A tracked mower's side plate, 4 mm thick, carries its track on two outboard stubs and would bend under them. This part backs the plate from inside.

Lengths run rearward from the front cross tube's rear face, heights from the ground.
- Rear cross tube's front face: 674 mm. Both cross tubes span heights 135 to 185 mm.
- Stubs with their gussets bear on the plate's outside at 210 and 524 mm, from height 133 to 185 mm.
- Each stub brings a moment of 60 N m about the fore-and-aft axis, to be passed to the cross tubes.
- A cutter housing moves up and down 25 mm inside the plate's inner face and must not be touched.
- On the right, an upright post, 35 mm long, stands on top at 395 mm. It brings up to 140 N m about the vertical axis, from a lift actuator.
- Rain and wet grass. 1,000 a year.

The two stub moments try to twist this member between the cross tubes. The rear end takes the larger share: 60 × (210 + 524) / 674 = 65 N m. That calls for a closed section. In a 20 × 50 × 2 mm tube the shear is 65,000 / (2 × 18 × 48 × 2) = 19 MPa. A channel of the same size and wall would see over 500 MPa and yield.

On the right, the post also bends the tube sideways, with 140 × 395 / 674 = 82 N m at most. The section modulus that way is about 1,700 mm³, so the stress is 82,000 / 1,700 = 48 MPa, far below the 235 MPa at which S235 yields.

The 50 mm height matches the cross tubes and lies behind the stubs and gussets. The 20 mm width leaves 5 mm to the moving housing. I saw the tube square to 674 mm so that it fits between the cross tubes. It is S235, which welds easily, and is powder coated with the frame.

Welding closes both ends, so a 4 mm hole in the middle of the underside lets hot air out and water drain.

The model, in build123d:

```python
"""Sill. The origin is the tube's middle, 337 mm behind the front cross tube's rear face and 160 mm above the ground; x points to the rear and z up.
CROSS_XS are the middles of the cross tubes, measured from the cutter's axis."""

from build123d import *

HUNG = (Align.CENTER, Align.CENTER, Align.MAX)
VENT_HOLE = 4
RAIL_W = 20
RAIL_H = 50
RAIL_WALL = 2
CROSS_XS = (-335, 359)
SILL_L = CROSS_XS[1] - CROSS_XS[0] - RAIL_W


def box_section(w, h, wall):
    """The section of a hollow steel tube that lies along x."""
    with BuildSketch(Plane.YZ) as section:
        RectangleRounded(w, h, 1.5 * wall)
        RectangleRounded(w - 2 * wall, h - 2 * wall, 0.5 * wall, mode=Mode.SUBTRACT)
    return section.sketch


with BuildPart() as sill:
    extrude(box_section(RAIL_W, RAIL_H, RAIL_WALL), SILL_L / 2, both=True)
    Cylinder(VENT_HOLE / 2, RAIL_H, align=HUNG, mode=Mode.SUBTRACT)

result = sill.part
```
